Underneath, our camera unit shows a casting full of screw heads. Design the piece that closes it off, level with the lower edge of the wall.

Origin: the unit's axis at that edge, z up. The casting's flat underside is at z = 2.5. The wall's inside is 98 mm across its bowed sides, which have a radius of 168 mm; its corners have 10 mm. A round base of 76 mm diameter goes up through the middle and is changed by hand, often in the dark. Flush screw heads to hide lie at x = ±28, y = ±42 and at x = ±37, y = ±31. M3 threads are available on a radius of 43.5 mm, on the x and y axes.

One more job: a 4.8 mm coil spring in the casting, at x = −13, y = 40, pushes down on this piece with 10 N and must stay at its height.

The unit gets set down on rock and gravel. Make it for 3,000 a year.

The room between casting and wall edge is 2.5 mm, and the plate uses all of it: it lies flat on the casting and ends level with the wall. Its outline keeps 0.25 to 0.3 mm from the wall.

The middle opening is 77 mm, 0.5 mm clear of the base all round. At its lower edge it flares to 79 mm, which guides the base in when it can't be seen.

Four countersunk M3 screws use the given threads. Their heads are 6.7 mm across and sink flush, just outside the flare. The rear one sits 13.5 mm from the spring, so the 10 N is held close to where it acts. The spring bears on the plain upper face, its edge 1.1 mm outside the opening, so it needs no pocket.

I mould it in PC-ABS, which takes stones and drops better than plain ABS. All holes and the show face come from one half of the tool.

The model, in CadQuery:

```python
"""Bottom cover. Runs round the base, hides the frame's screws and seats the detent spring."""

import math
import cadquery as cq

WIDTH = 102
WALL = 2
SIDE_R, CORNER_R = 170, 12
INNER_PLAY = 0.25  # between the wall and what lies in it
FLOOR_Z = 2.5
COVER_SCREW_R = 43.5
BASE_D = 76
CLEARANCE = {2.5: 2.9, 3: 3.4, 4: 4.5}
SUNK_HEAD = {2.5: 5.6, 3: 6.72, 4: 8.96}
HALF = WIDTH / 2
BOW_CENTRE = SIDE_R - HALF


def polar(radius, angle):
    return radius * math.cos(math.radians(angle)), radius * math.sin(math.radians(angle))


COVER_SCREWS = [polar(COVER_SCREW_R, a) for a in range(0, 360, 90)]


def plan_points(inset):
    """Of the bowed square: the middle of a side, where the side meets the corner, and the middle of the corner."""
    side, corner = SIDE_R - inset, CORNER_R - inset
    centre = (math.sqrt(2 * (side - corner) ** 2 - BOW_CENTRE**2) - BOW_CENTRE) / 2
    x, y = polar(side, math.degrees(math.atan2(centre, centre + BOW_CENTRE)))
    return HALF - inset, (x - BOW_CENTRE, y), centre + corner / math.sqrt(2)


def eight_arcs(half, meet, diagonal, z):
    x, y = meet
    outline = cq.Workplane("XY", origin=(0, 0, z)).moveTo(x, -y)
    for angle in range(0, 360, 90):
        c, s = polar(1, angle)
        for arc in (((half, 0), (x, y)), ((diagonal, diagonal), (y, x))):
            outline = outline.threePointArc(*((px * c - py * s, px * s + py * c) for px, py in arc))
    return outline.close()


def plan(inset=0, z=0):
    """The body's outline, drawn in by inset."""
    return eight_arcs(*plan_points(inset), z)


opening = (
    cq.Workplane("XZ")
    .polyline([(0, 0), (BASE_D / 2 + 1.5, 0), (BASE_D / 2 + 0.6, 0.9), (BASE_D / 2 + 0.5, FLOOR_Z), (0, FLOOR_Z)])
    .close()
    .revolve(360, (0, 0, 0), (0, 1, 0))
)

body = cq.Solid.makeLoft(
    [plan(WALL + INNER_PLAY + 0.05).val(), plan(WALL + INNER_PLAY, FLOOR_Z).val()], True
)

cover = (
    cq.Workplane(obj=body)
    .cut(opening)
    .faces("<Z")
    .workplane(origin=(0, 0, 0))
    .pushPoints(COVER_SCREWS)
    .cskHole(CLEARANCE[3], SUNK_HEAD[3], 90)
)

result = cover
```
